This is the last gear inside the gearbox of a solar toy. It takes the drive from a small pinion and must turn its shaft without slip. Positions are along the shaft, from the outer face of the shaft's collar.
- Shaft: steel hexagon, 1.7 mm across flats. The collar is 3 mm in diameter and sets the gear's place.
- Pinion: 9 teeth, module 0.4, 20° pressure angle, profile shift +0.45, on a parallel axis 11 mm away. Its teeth run from 1.4 mm before the collar face to 2.5 mm beyond it.
- Reduction: close to 5 to 1.
- A hub 5 mm in diameter begins at 3.7 mm.
- Another wheel's face passes 1.4 mm before the collar face.
- Torque: up to 18 mN m, either way, never oiled.
- The gear must not work loose along the shaft.
- 200,000 a year.

At 11 mm centres and module 0.4 the two gears share 55 teeth, so this one has 46, a ratio of 5.1. Its profile shift is −0.45, the opposite of the pinion's, which keeps the centres standard. All the mesh's backlash, 0.12 mm, is taken from this wheel's teeth.

I mould it in acetal, which runs dry. The teeth are 1.6 mm wide. The force on them is 18 / 9.2 = 2 N. The negative shift and the backlash leave them 0.61 mm thick at the root, 0.85 mm below a load at the tip, so the root stress is 6 × 2 × 0.85 / (1.6 × 0.61²) = 17 MPa, about a quarter of acetal's yield stress of 65 MPa.

A hub 5 mm across makes the bore 3.5 mm long, more than twice the tooth width, to share the torque along the hexagon and keep the wheel square. The bore is 0.02 mm tight, so the gear is pressed on, countersink first, up to the collar.

The gate lies in a dimple 0.5 mm deep in the web, so its pip stays below the face that another wheel passes.

The part in CadQuery (millimetres):

```python
"""Output gear. Pressed on at the factory, countersink first, up to the shaft's collar."""

from math import acos, cos, degrees, pi, radians, sin, tan
import cadquery as cq

TIGHT = 0.02
DRAFT = 1
ROOT_ROUND = 0.2
DIMPLE_D, DIMPLE_DEPTH = 1.6, 0.5  # sinks the pip of a pin gate
FINE_M, FINE_BACKLASH, FINE_CLEAR = 0.4, 0.12, 0.16  # the tips clear the roots by more than the bearings' play
OUTPUT_TEETH = 46
OUTPUT_SHIFT = 0.45
PINION_ADDENDUM = 0.92
WHEEL_ADDENDUM = 1.1
WHEEL_T = 1.6
GEAR_HUB_D = 5
GEAR_HUB_L = 3.5
GEAR_GATE_R = 3.6
SHAFT_AF = 1.7


def polar(radius, angle):
    return radius * cos(radians(angle)), radius * sin(radians(angle))


def hex_bore(af, length):
    """A hexagonal socket from its countersunk mouth at z = 0."""
    corner = af / 2 / cos(pi / 6) + 0.05
    mouth = (
        cq.Workplane("XZ")
        .polyline([(0, 0), (corner, 0), (0, corner)])
        .close()
        .revolve(360, (0, 0), (0, 1))
    )
    return cq.Workplane("XY").polygon(6, af / cos(pi / 6)).extrude(length).union(mouth)


def half_tooth(module, teeth, shift, backlash, radius):
    """Half the angle that a 20 degree involute tooth takes up at that radius."""
    alpha, pitch = radians(20), module * teeth / 2
    there = acos(min(pitch * cos(alpha) / radius, 1))
    return degrees((pi / 2 + 2 * shift * tan(alpha)) / teeth - backlash / 2 / pitch + tan(alpha) - alpha - tan(there) + there)


def gear(module, teeth, shift, backlash, addendum=1.0, dedendum=1.25):
    """A spur gear's outline, with a tooth on +x and rounded roots."""
    pitch = module * teeth / 2
    root, tip = pitch - module * (dedendum - shift), pitch + module * (addendum + shift)
    neck = root + ROOT_ROUND * module
    foot = max(neck, pitch * cos(radians(20)))
    flank = [(r, half_tooth(module, teeth, shift, backlash, r)) for r in (foot, (foot + tip) / 2, tip)]
    step = 360 / teeth
    outline = cq.Workplane("XY").moveTo(*polar(neck, -flank[0][1]))
    for k in range(teeth):
        rise, fall = ([polar(r, k * step + way * half) for r, half in flank] for way in (-1, 1))
        after, following = (polar(neck, k * step + angle) for angle in (flank[0][1], step - flank[0][1]))
        if foot > neck:
            outline = outline.lineTo(*rise[0])
        outline = outline.threePointArc(rise[1], rise[2]).lineTo(*fall[2]).threePointArc(fall[1], fall[0])
        if foot > neck:
            outline = outline.lineTo(*after)
        outline = outline.threePointArc(polar(root, (k + 0.5) * step), following)
    return outline.close()


def fine_wheel(teeth, shift):
    return gear(FINE_M, teeth, -shift, FINE_BACKLASH, WHEEL_ADDENDUM, PINION_ADDENDUM + FINE_CLEAR / FINE_M)


def dimple(radius):
    """For a gate on +y, sunk into the face at z = 0."""
    return cq.Workplane("XY", origin=(0, radius, 0)).circle(DIMPLE_D / 2).extrude(DIMPLE_DEPTH, taper=10)


hub = (
    cq.Workplane("XY", origin=(0, 0, WHEEL_T))
    .circle(GEAR_HUB_D / 2)
    .extrude(GEAR_HUB_L - WHEEL_T, taper=DRAFT)
)

wheel = (
    fine_wheel(OUTPUT_TEETH, OUTPUT_SHIFT)
    .extrude(WHEEL_T)
    .union(hub)
    .cut(hex_bore(SHAFT_AF - TIGHT, GEAR_HUB_L))
    .cut(dimple(GEAR_GATE_R))
)

result = wheel
```
